Cables run under the top of an instrument's steel tray and into a bush in the wall beside it. During assembly they are guided there by hand through an 8 × 34 mm slot in that top; none passes out through the slot. Once they are in, this part closes the slot against spilled samples and solvent, and comes off again for service. Taking the slot's centre as datum, with its length along y, the tray has M3 threads at x −3, y ±24. The tray's flat top ends at x −8.5, where its edge bends down; the other sides are free. A drip shield hangs 29.5 mm above the tray over the thread at y −24, in the way of a straight screwdriver; it is fitted after this part and comes off before it. It carries no load but a cleaning cloth. 150 a year.

A flat plate is enough: it has to overlap the slot, reach both threads and stay on the flat of the tray. I laser it from 1 mm stainless 304 and tumble the edges. It needs no coating that solvent or a screwdriver could damage.

At 14 mm wide it laps the slot by 3 mm on each side and ends 1.5 mm before the tray's bend, so it lies flat. At 60 mm long it laps each end by 13 mm, which puts the screws beyond the slot and leaves 4.3 mm of metal between each 3.4 mm hole and the end, and 2.3 mm to the nearer side. The lap sheds splashes; it is not a seal against standing liquid.

The model, in CadQuery:

```python
"""Slot cover."""

import cadquery as cq

CLEAR = {2.5: 2.9, 3: 3.4, 4: 4.5, 5: 5.5, 6: 6.6}
SLOT_COVER, SLOT_COVER_T = (14, 60), 1
SLOT_COVER_HOLES = [(-3, -24), (-3, 24)]

cover = (
    cq.Workplane("XY")
    .rect(*SLOT_COVER)
    .extrude(SLOT_COVER_T)
    .edges("|Z")
    .fillet(1)
    .faces(">Z")
    .workplane(origin=(0, 0, SLOT_COVER_T))
    .pushPoints(SLOT_COVER_HOLES)
    .hole(CLEAR[3])
)

result = cover
```
